Air muscles lift the wearer's legs in our training suit, and this plug closes and hangs the top of one. We build 200 a year.

Take the hose's upper end as datum. Below it comes muscle hose: a rubber tube of 16 mm bore, inside a nylon braid that runs on 10 mm past the rubber. A sleeve 21 mm long is crimped over both, to a 19.6 mm bore. The braid must carry the pull of 1.7 kN; the rubber should only seal.

Above, the plug hangs in a bracket 12 mm thick with a 10.5 mm hole, under which lies a 2 mm plate whose lower face is 25 mm above the datum. It must adjust 6 mm up and 3 mm down, and lock.

An M5 elbow and an M5 safety valve screw in from opposite sides. Air to and from the elbow has to pass a 1 mm restriction, so that a raised leg sinks slowly. The valve must see the muscle's pressure without it. Working pressure is 5 bar, relief 5.5.

Two holding jobs give two zones below the shoulder. First comes an 18 mm catch with two round grooves, into which the sleeve's beads fold the bare braid. Under it an 11 mm barb, 16.8 mm over its ridges, seals the rubber.

Above is a 20 mm body and a 40 mm neck threaded M10 for two nuts. Bracket, plate, nut and jam nut take 12 + 2 + 8.4 + 5 mm; the rest is the adjustment and a 3 mm relief. That relief, 7.7 mm across, is the weakest section: 1,700 N / 46.6 mm² = 36 MPa, easy for 6061.

The 3 mm air bore runs 3.5 mm off the axis, towards the valve. The valve's port opens straight into it. The elbow's port stops short, and only a 1 mm orifice goes on through its floor. Flats 17 mm apart give both fittings a sealing face.

It is turned in two chuckings, then ports and flats are milled, and bore and orifice drilled in a jig.

The model, in FreeCAD:

```python
"""Upper plug. The muscle fills and vents through the orifice in the elbow's port, so that neither the hand valve that fills and vents it nor a pulled hose can jerk or drop the leg.
The safety valve's port opens straight into the bore: a wearer who pushes her leg down squeezes the muscle faster than the orifice empties it."""

import FreeCAD as App
import Part
from FreeCAD import Vector

PITCH = {4: 0.7, 5: 0.8, 6: 1, 10: 1.5}
BARB_D, BARB_L, BARB_RISE, BARB_PITCH, BARB_GROOVE = 16, 11, 0.4, 4, 2
CRIMP_BORE = 19.6
CATCH_D, CATCH_L, CATCH_GROOVE_R, CATCH_GROOVES = 18, 10, 2, (2.5, 7)  # the bare braid is locked in these two grooves by the sleeve's beads
PLUG_D, PLUG_BORE, PLUG_BORE_AT = 20, 3, -3.5  # the upper plug's bore runs off the axis, behind the port's floor
ORIFICE_D = 1  # in that floor: however a muscle is vented, a raised leg takes 2.5 s to sink, no faster than about 100 degrees a second
PLUG_BODY, PLUG_FLAT, PLUG_PORT = 11, 8.5, 5.5  # the upper plug's body; its two ports' faces and height
VALVE_PORT = (5.5, 6.7)  # the safety valve's M5 port, opposite the elbow's: its thread, and its flat floor just past the bore
NECK_THREAD, NECK_L, NECK_RELIEF = 10, 40, (7.7, 3)  # two nuts on the neck set the slack of the rope that the muscle pulls
PORT_THREAD = {"coupling": 10, "hose nut": 7, "elbow": 6, "screw": 9}
CRIMP_L = CATCH_L + BARB_L
END_ON = App.Rotation(Vector(0, 1, 0), 90)  # turns a cylinder to lie along X


def rims(piece, z, *diameters):
    """The round edges of those diameters at that height."""
    return [e for e in piece.Edges if isinstance(e.Curve, Part.Circle) and abs(e.Curve.Center.z - z) < 1e-6 and any(abs(2 * e.Curve.Radius - d) < 1e-6 for d in diameters)]


def tapped(size, depth):
    """A blind thread that runs down from z = 0, with the drilled hole under it."""
    pitch = PITCH[size]
    drilled = depth + 3 * pitch
    thread = Part.makeCylinder(size / 2, depth, Vector(0, 0, -depth))
    return thread.fuse(Part.makeCylinder(round(size - pitch, 1) / 2, drilled, Vector(0, 0, -drilled)))


def barb_grooves():
    """The upper edge of each groove, below the plug's shoulder."""
    return [-CATCH_L - BARB_GROOVE - k * BARB_PITCH for k in range(BARB_L // BARB_PITCH)]


def barb():
    """It hangs from the plug's shoulder: first the catch for the braid, then the barb on which the bladder seals."""
    catch = Part.makeCylinder(CATCH_D / 2, CATCH_L, Vector(0, 0, -CATCH_L))
    for z in CATCH_GROOVES:
        catch = catch.cut(Part.makeTorus(CRIMP_BORE / 2, CATCH_GROOVE_R, Vector(0, 0, -z)))
    stem = Part.makeCylinder(BARB_D / 2 + BARB_RISE, BARB_L, Vector(0, 0, -CRIMP_L))
    stem = stem.makeChamfer(1, rims(stem, -CRIMP_L, BARB_D + 2 * BARB_RISE))
    for z in barb_grooves():
        base = Vector(0, 0, z - BARB_GROOVE)
        ring = Part.makeCylinder(BARB_D, BARB_GROOVE, base).cut(Part.makeCylinder(BARB_D / 2, BARB_GROOVE, base))
        stem = stem.cut(ring)
    return catch.fuse(stem)


VALVE_SEAT = Vector(-PLUG_FLAT, 0, PLUG_PORT)  # on the flat at -X, opposite the elbow's

top = PLUG_BODY + NECK_L
body = Part.makeCylinder(PLUG_D / 2, PLUG_BODY)
relief = Part.makeCylinder(NECK_RELIEF[0] / 2, top)
neck = Part.makeCylinder(NECK_THREAD / 2, NECK_L - NECK_RELIEF[1], Vector(0, 0, PLUG_BODY + NECK_RELIEF[1]))
neck = neck.makeChamfer(1, rims(neck, top, NECK_THREAD))
plug = barb().multiFuse([body, relief, neck]).removeSplitter()

plug = plug.cut(Part.makeCylinder(PLUG_BORE / 2, top, Vector(PLUG_BORE_AT, 0, PLUG_PORT + PLUG_BORE / 2), Vector(0, 0, -1)))
for x in (PLUG_FLAT, -PLUG_FLAT - PLUG_D):
    plug = plug.cut(Part.makeBox(PLUG_D, PLUG_D, PLUG_BODY, Vector(x, -PLUG_D / 2, 0)))

elbow_seat = Vector(PLUG_FLAT, 0, PLUG_PORT)
elbow_port = tapped(5, PORT_THREAD["elbow"])
elbow_port.Placement = App.Placement(elbow_seat, END_ON)
plug = plug.cut(elbow_port)
plug = plug.cut(Part.makeCylinder(ORIFICE_D / 2, PLUG_FLAT - PLUG_BORE_AT, elbow_seat, Vector(-1, 0, 0)))

plug = plug.cut(Part.makeCylinder(5 / 2, VALVE_PORT[0], VALVE_SEAT, Vector(1, 0, 0)))
plug = plug.cut(Part.makeCylinder((5 - PITCH[5]) / 2, VALVE_PORT[1], VALVE_SEAT, Vector(1, 0, 0)))

result = plug.removeSplitter()
Part.show(result)
```
